Users strike this piece with the palm to pit a cherry: 60 N in normal use, 200 N when they lean on it at the end of the stroke. It closes an ABS sleeve and holds punch and spring.

Datum: the sleeve's upper end, z up, after the 0.4 mm ridge moulded on it has melted in the weld. The sleeve is 37.1 × 25.7 mm outside there, a circle with two flats, and must be joined for good. Inside, its runners leave 29.94 × 21.44 mm.

A fixed tube, 28 × 19.5 mm with a 24 × 15.5 mm bore narrowing 0.6° a side, must be met at z = -2.9 to end the stroke. The punch should be centred in that bore just before.

The punch is a 5.5 mm steel rod ending at z = +1.6. Its last 14 mm taper to 5.2 mm, the 6 mm below them are knurled, and the last 6 mm have flats 4.4 mm apart, facing 45° to the sleeve's long axis.

The spring, 9.8 mm outside with 0.8 mm wire, ends at z = -18.9 and should come off with the plunger. Make 60,000 a year.

The sleeve is ABS, so the cap is too: it can be welded on ultrasonically. It is injection moulded with a straight pull.

For the palm it is 43.5 × 31.5 mm, with a dome of 100 mm radius and a rounded edge. It is hollow beneath, with a 2 mm wall at crown and skirt, to limit sink marks. Over the sleeve's end it is 2.4 to 3.5 mm thick, and about 4 mm where the ring joins, so a faint sink mark may show there; a fine texture on the dome is to hide it.

A ring enters the sleeve with 0.03 mm of play a side and centres it for welding. Its lower face covers the tube's whole end and is the stop, so a 200 N push bypasses the punch.

A 9.8 mm boss reaches down to the spring. Its tapered socket grips the rod with 0.06 mm of interference on diameter, and two flats at the bottom set the punch's angle. Four 1 mm ribs brace the boss. They enter the tube's bore over the last 16 mm of stroke and centre the punch; their ends slope to lead in. The play is 0.33 mm a side when 12 mm of stroke remain and 0.2 mm at the end. An 8.28 mm spigot grips the spring's 8.2 mm end coil.

CAD program (FreeCAD, mm):

```python
"""Cap. z = 0 is the lower edge of its skirt."""

from math import atan2, cos, radians, sin, sqrt, tan
import FreeCAD as App
import Part
from FreeCAD import Vector

DRAFT, WALL = 0.6, 2
SLOPE = tan(radians(DRAFT))
STROKE = 70
TUBE, FLAT_R = (19.5, 28, 7), 150
BORE = (15.5, 24, 5)
TUBE_S = 109
SLEEVE_S = 81.5
SLEEVE_L = 100
CAP, CAP_S, CAP_H, DOME_R = (31.5, 43.5, 10.5), 177, 9, 100
PLAY = 0.2
LEDGE = 12
RUNNER_DRAFT = 0.5
RIDGE = 0.4
BOSS_S, CAP_BOSS_D, SPIGOT_H, RIB, RIB_LEAD = 163, 9.8, 3, 1, 4
STOP_S = TUBE_S + STROKE
ROD_D, ROD_SEAT, KNURL_L, ROD_PRESS, ROD_FLATS, FLATS_L = 5.5, 20, 6, 0.06, 4.4, 6
TIP_TURN = 45
TIP_S, PUNCH_L = -4, 187.5
SPRING_D = 9.8
SPRING_WIRE = 0.8
SPRING_GRIP = 0.08

Z_AXIS = Vector(0, 0, 1)


def oval(sizes, grow, z0, z1, draft=0):
    """A length of the section of tube, sleeve and cap: a circle with two slightly bowed flats. A negative draft widens toward z1."""
    centre = FLAT_R - sizes[0] / 2
    # centre of the corner's arc, and the directions in which it meets the flat and the end
    to_flat, to_end = FLAT_R - sizes[2], sizes[1] / 2 - sizes[2]
    x = (to_flat**2 - to_end**2 - centre**2) / (2 * centre)
    y = sqrt(to_end**2 - x**2)
    a, b = atan2(y, x + centre), atan2(y, x)
    middle = (a + b) / 2
    sections = []
    for z, out in ((z0, grow), (z1, grow - abs(z1 - z0) * tan(radians(draft)))):
        flat, end, corner = sizes[0] / 2 + out, sizes[1] / 2 + out, sizes[2] + out
        fx, fy = x + corner * cos(a), y + corner * sin(a)
        mx, my = x + corner * cos(middle), y + corner * sin(middle)
        ex, ey = x + corner * cos(b), y + corner * sin(b)
        half = [(fx, -fy), (flat, 0), (fx, fy), (mx, my), (ex, ey), (0, end), (-ex, ey), (-mx, my)]
        points = [Vector(u, v, z) for u, v in half] + [Vector(-u, -v, z) for u, v in half]
        arcs = [Part.Arc(points[i - 2], points[i - 1], points[i]).toShape() for i in range(0, 16, 2)]
        sections.append(Part.Wire(arcs))
    return Part.makeLoft(sections, True, True)


def prism(points, direction):
    """A closed polygon, extruded."""
    return Part.Face(Part.makePolygon(points + points[:1])).extrude(direction)


def dome(radius):
    """A ball about the centre of the cap's dome, with its poles and seam away from the cap."""
    ball = Part.makeSphere(radius)
    ball.Placement = App.Placement(Vector(0, 0, CAP_H - DOME_R), App.Rotation(Vector(1, 0, 0), 90))
    return ball


def flats(draft=0):
    """What two flats take off the punch's upper end. They key it in the cap."""
    side = prism([
        Vector(ROD_FLATS / 2, -ROD_D / 2, 0),
        Vector(ROD_D, -ROD_D / 2, 0),
        Vector(ROD_D, -ROD_D / 2, -FLATS_L),
        Vector(ROD_FLATS / 2 + FLATS_L * tan(radians(draft)), -ROD_D / 2, -FLATS_L),
    ], Vector(0, ROD_D, 0))
    return side.fuse(side.mirror(Vector(0, 0, 0), Vector(1, 0, 0)))


seat, stop, boss, rod_end = (s - CAP_S for s in (SLEEVE_S + SLEEVE_L + RIDGE, STOP_S, BOSS_S, TIP_S + PUNCH_L))

cap = oval(CAP, 0, 0, CAP_H + 1, 2).common(dome(DOME_R))
top = max(cap.Faces, key=lambda face: face.CenterOfMass.z)
cap = cap.makeFillet(2, top.Edges)
cap = cap.cut(oval(CAP, -WALL, 0, seat, 2))

# A ring that centres the sleeve by its runners, and is the stop against the tube's whole end
cap = cap.fuse(oval(TUBE, PLAY + (SLEEVE_L - LEDGE) * tan(radians(RUNNER_DRAFT)) - 0.03, seat, stop, 1))

# hollow under the dome
cap = cap.cut(oval(BORE, 0, stop, CAP_H, 1).common(dome(DOME_R - WALL)))

# four ribs brace the boss; they enter the tube's bore and centre the punch in it
rib_top = RIB / 2 + (CAP_H - boss) * SLOPE
rib = prism([
    Vector(-CAP[1] / 2, -RIB / 2, boss),
    Vector(-CAP[1] / 2, RIB / 2, boss),
    Vector(-CAP[1] / 2, rib_top, CAP_H),
    Vector(-CAP[1] / 2, -rib_top, CAP_H),
], Vector(CAP[1], 0, 0))
ribs = (
    oval(BORE, 0.5, stop, CAP_H - WALL)
    .fuse(oval(BORE, -PLAY, stop, boss + RIB_LEAD, DRAFT))
    .fuse(oval(BORE, -PLAY - (stop - boss - RIB_LEAD) * SLOPE, boss + RIB_LEAD, boss, 25))
    .common(rib.fuse(rib.rotated(Vector(0, 0, 0), Z_AXIS, 90)))
)

# boss for the punch; the spring bears on its end
post_h = CAP_H - 1 - boss
post = Part.makeCone(CAP_BOSS_D / 2, CAP_BOSS_D / 2 + post_h * SLOPE, post_h, Vector(0, 0, boss))
# spigot that grips the spring's end coil, so that it comes off with the plunger
spigot_r = (SPRING_D + SPRING_GRIP) / 2 - SPRING_WIRE
spigot = Part.makeCone(
    spigot_r - SPIGOT_H * tan(radians(2)), spigot_r, SPIGOT_H, Vector(0, 0, boss - SPIGOT_H)
)
cap = cap.fuse(ribs.fuse(post.fuse(spigot)))

# tapered socket for the punch's knurled end, with two flats at its bottom
socket_r = (ROD_D - ROD_PRESS) / 2 - (ROD_SEAT - KNURL_L) * SLOPE
socket_h = rod_end - boss + SPIGOT_H
socket = Part.makeCone(socket_r + socket_h * SLOPE, socket_r, socket_h, Vector(0, 0, boss - SPIGOT_H))
socket = socket.cut(flats(DRAFT).rotated(Vector(0, 0, 0), Z_AXIS, TIP_TURN).translated(Vector(0, 0, rod_end)))
cap = cap.cut(socket)

result = cap.removeSplitter()
Part.show(result)
```
